A towed underwater vehicle carries its tail on a boom, welded at the front to a flange with a 90.6 mm square seat; measured from the boom's front end and axis, the tail pivots on an M10 bolt 1,108 mm aft and 22 mm down. The tail's tongue, 77.5 mm thick, reaches forward inside the boom and carries a second M10 bolt 108 mm ahead of the pivot and 26 mm above it, which must be free to swing from -3 to +15 degrees (trailing edge up) and stop there; for an M8 locking screw from starboard it has threads 84, 68 and 52 mm behind the pivot, on a line rising 8 degrees aft, for settings of 0 and 12, 15, and 9 degrees. At the boom's height the tail's blade begins 118 mm behind the pivot, and the tail can push sideways with 1 kN, 1,598 mm from the front end; it works in sea water, and five are needed a year.

The tongue wants a straight-sided hollow 78 mm wide, and the seat wants 90 mm outside. Square tube of 90 x 90 x 6 mm in 6061-T6 gives both, sawn to 1,206 mm, which stops 20 mm short of the tail's blade.

Six 62 mm holes through both sides save 0.6 kg far behind the tow point and let the boom flood and drain. The first lies 445 mm from the front. There 1 kN x 1,153 mm makes 53 MPa on what is left, against 31 MPa at the weld. A 36 mm hole follows further aft.

The pivot hole is 10.1 mm for a close fit on the bolt. The second bolt gets an 11 mm slot curved about the pivot, and its ends are the stops. Four 8.2 mm holes, in the starboard wall only, match the locking threads, one for each setting. One jig drills pivot and locking holes, so the angles agree.

CAD program (OpenSCAD, mm):

```openscad
// Boom.

$fn = 96;
eps = 0.01;

COLLAR_Y = 80;
COLLAR_L = 100;
FLANGE_T = 12;
BOOM_W = 90;
BOOM_WALL = 6;
BOOM_CORNER = 8;
BOOM_FLANGE_Y = COLLAR_Y + COLLAR_L + FLANGE_T;
BOOM_SEAT = 2;
BOOM_Y = BOOM_FLANGE_Y + FLANGE_T - BOOM_SEAT;
BOOM_END_Y = 1408;
BOOM_HOLE_D = 62;
BOOM_HOLE_YS = [for (k = [0:5]) 647 + 100 * k];
BOOM_SMALL_HOLE_D = 36;
BOOM_SMALL_HOLE_Y = 1268;
TRIM_RANGE = [-3, 15];
TRIM_LEVEL = 12;
TRIM_PIVOT = [1310, -22];  // off centre, so that the tail goes in one way up only
TRIM_BOLT_PLACE = [1202, 4];
TRIM_BOLT_D = 10;
TRIM_HOLE_D = 10.1;
TRIM_SLOT_W = 11;
INDEX_SETTINGS = [[84, [0, TRIM_LEVEL]], [68, [TRIM_LEVEL + 3]], [52, [TRIM_LEVEL - 3]]];
INDEX_HOLE_D = 8.2;
INDEX_SLANT = 8;

function polar(radius, angle) = radius * [cos(angle), sin(angle)];

TRIM_ARM = norm(TRIM_BOLT_PLACE - TRIM_PIVOT);

function index_place(arm, setting = 0) = TRIM_PIVOT + polar(arm, INDEX_SLANT + setting);

INDEX_HOLES = [for (row = INDEX_SETTINGS, s = row[1]) index_place(row[0], s)];

module rounded_square(w, r) {
    offset(r = r) square(w - 2 * r, center = true);
}

// The trim slot, about the pivot. The bolt meets the slot's ends at the ends of the range.
module trim_slot() {
    arm = TRIM_BOLT_PLACE - TRIM_PIVOT;
    level = atan2(arm[1], arm[0]);
    play = (TRIM_SLOT_W - TRIM_BOLT_D) / 2 / TRIM_ARM * 180 / PI;
    start = level + TRIM_RANGE[0] + play;
    end = level + TRIM_RANGE[1] - play;
    r = TRIM_SLOT_W / 2;
    n = $fn / 2;
    polygon(concat(
        [for (i = [0:n]) polar(TRIM_ARM + r, start + (end - start) * i / n)],
        [for (i = [1:n - 1]) polar(TRIM_ARM, end) + polar(r, end + 180 * i / n)],
        [for (i = [0:n]) polar(TRIM_ARM - r, end + (start - end) * i / n)],
        [for (i = [1:n - 1]) polar(TRIM_ARM, start) + polar(r, start + 180 + 180 * i / n)]
    ));
}

module tube() {
    length = BOOM_END_Y - BOOM_Y;
    rotate([-90, 0, 0]) difference() {
        linear_extrude(length)
            rounded_square(BOOM_W, BOOM_CORNER);
        translate([0, 0, -eps]) linear_extrude(length + 2 * eps)
            rounded_square(BOOM_W - 2 * BOOM_WALL, BOOM_CORNER - BOOM_WALL);
    }
}

// Openings through both side walls, drawn along the boom.
module side_openings() {
    for (y = BOOM_HOLE_YS)
        translate([y - BOOM_Y, 0]) circle(d = BOOM_HOLE_D);
    translate([BOOM_SMALL_HOLE_Y - BOOM_Y, 0]) circle(d = BOOM_SMALL_HOLE_D);
    translate(TRIM_PIVOT - [BOOM_Y, 0]) {
        circle(d = TRIM_HOLE_D);
        trim_slot();
    }
}

module boom() {
    difference() {
        tube();
        rotate([90, 0, 90])
            linear_extrude(2 * BOOM_W, center = true) side_openings();
        // Index holes, in one wall only
        for (p = INDEX_HOLES)
            translate([-BOOM_W / 2 - eps, p[0] - BOOM_Y, p[1]])
                rotate([0, 90, 0])
                    cylinder(d = INDEX_HOLE_D, h = 2 * BOOM_WALL + eps);
    }
}

boom();
```
